Fingers turn this sleeve to raise a rifle sight's aperture. Heights are from its foot, which rests on a wave washer.

Inside stands a fixed tube, 5.715 mm outside, up to 21.5; stay below its top, where the scale is read. Through a slot in the tube comes a key with five thread teeth: 6.5 mm over the tips, 5.7 mm at the root, right-hand, 1 mm pitch, 0.45 mm thick. They travel between 0.5 and 16.0, where the slot ends. The sleeve is screwed on from the tube's foot, top end first.

The foot turns in a 9.5 mm socket, held down by a rim of 8.8 mm bore lying from 1.2 to 1.7. An M1.6 × 3 set screw must lock the sleeve to the tube, clear of the slot and below 20.5.

Outside, 10.3 mm is the limit, to clear the mount when folded. The push on the thread reaches 50 N. Cold, wet hands. 400 a year.

The sleeve is a nut, a knob and a bearing in one, all on one axis, so it is turned, knurled, reamed and threaded in one chucking from free-cutting steel.

The bore is 5.8 mm, a running fit on the tube. A square thread, 6.6 mm at the root and 0.5 mm wide, gives the teeth 0.05 mm of play. It runs right through, because the key has to enter at the top end.

A flange 9.3 mm across and 1.2 mm thick fits under the rim, lapped by 0.25 mm a side. Above it, an 8.3 mm neck clears the rim.

The grip is 9.3 mm across with a diamond knurl from 3.5 to 18.7 for wet fingers. The top cones in to 7.7 mm at 20.5, leaving the tube's edge visible for the scale.

The lock screw's hole is at 17.7. The point's lower edge is then at 17.3, 1.3 mm above the slot, and the wall outside the thread is 1.35 mm before knurling.

The model, in CadQuery:

```python
"""Sleeve."""

import math

import cadquery as cq

SOCKET_TOP = 14.5
RIM_T = 0.5
SOCKET_FLOOR = 12.5
WASHER_GAP = 0.3
SLEEVE_Z, SLEEVE_BORE = SOCKET_FLOOR + WASHER_GAP, 5.8
SLEEVE_D, SLEEVE_L, SLEEVE_TOP_D, SLEEVE_NECK_D, SLEEVE_NECK_Z = 9.3, 20.5, 7.7, 8.3, 2.3
KNURL_FROM, KNURL_TO = 3.5, 18.7
KNURL_TEETH, KNURL_ROW, KNURL_DEPTH = 28, 1.7, 0.4  # diamond knurl DIN 82 RGE 1.0
FLANGE_T = SOCKET_TOP - RIM_T - SLEEVE_Z
THREAD_D, PITCH = 6.6, 1  # right-hand square thread
LOCK_D = 1.6
LOCK_Z = 17.7


def thread_groove(inner_d, outer_d, width, turns):
    """The groove of a square thread, rising from +x."""
    turn = cq.Wire.makeHelix(PITCH, PITCH, inner_d / 2)
    path = cq.Wire.assembleEdges(
        [edge for k in range(turns) for edge in turn.moved(cq.Location((0, 0, k * PITCH))).Edges()]
    )
    return (
        cq.Workplane("XZ")
        .center((inner_d + outer_d) / 4, 0)
        .rect((outer_d - inner_d) / 2, width)
        .sweep(path, isFrenet=True, transition="transformed")
    )


def knurled_barrel():
    """Diamond points: four facets, patterned round and along, from the sleeve's neck to beyond its top."""
    def corner(i, j):
        r = SLEEVE_D / 2 - KNURL_DEPTH * ((i + j) % 2)
        angle = math.pi * i / KNURL_TEETH
        return cq.Vector(r * math.cos(angle), r * math.sin(angle), j * KNURL_ROW / 2)

    columns, rows = range(2 * KNURL_TEETH), int(2 * (SLEEVE_L - SLEEVE_NECK_Z) / KNURL_ROW) + 1
    facets = [[corner(i, j), corner(i + u, j), corner(i, j + v)]
              for j in range(rows + 1) for i in columns[j % 2::2] for u in (1, -1) for v in (1, -1) if 0 <= j + v <= rows]
    ends = [[corner(i, j) for i in columns] for j in (0, rows)]
    faces = [cq.Face.makeFromWires(cq.Wire.makePolygon(corners, close=True)) for corners in facets + ends]
    return cq.Workplane(obj=cq.Solid.makeSolid(cq.Shell.makeShell(faces)))


profile = (
    cq.Workplane("XZ")
    .polyline([
        (SLEEVE_BORE / 2, 0), (SLEEVE_D / 2, 0), (SLEEVE_D / 2, FLANGE_T), (SLEEVE_NECK_D / 2, FLANGE_T),
        (SLEEVE_NECK_D / 2, SLEEVE_NECK_Z), (SLEEVE_D / 2 + 0.01, KNURL_FROM), (SLEEVE_D / 2 + 0.01, KNURL_TO),
        (SLEEVE_TOP_D / 2, SLEEVE_L), (SLEEVE_BORE / 2, SLEEVE_L),
    ])
    .close()
    .revolve(360, (0, 0), (0, 1))
)
groove = thread_groove(SLEEVE_BORE - 0.4, THREAD_D, PITCH / 2, int(SLEEVE_L / PITCH) + 3)
lock_hole = cq.Workplane("YZ", origin=(0, 0, LOCK_Z)).circle(LOCK_D / 2).extrude(-SLEEVE_D)

sleeve = (
    cq.Workplane("XY")
    .circle(SLEEVE_D)
    .extrude(SLEEVE_NECK_Z)
    .union(knurled_barrel().translate((0, 0, SLEEVE_NECK_Z)))
    .intersect(profile)
    .cut(groove.translate((0, 0, -PITCH)))
    .cut(lock_hole)
)

result = sleeve
```
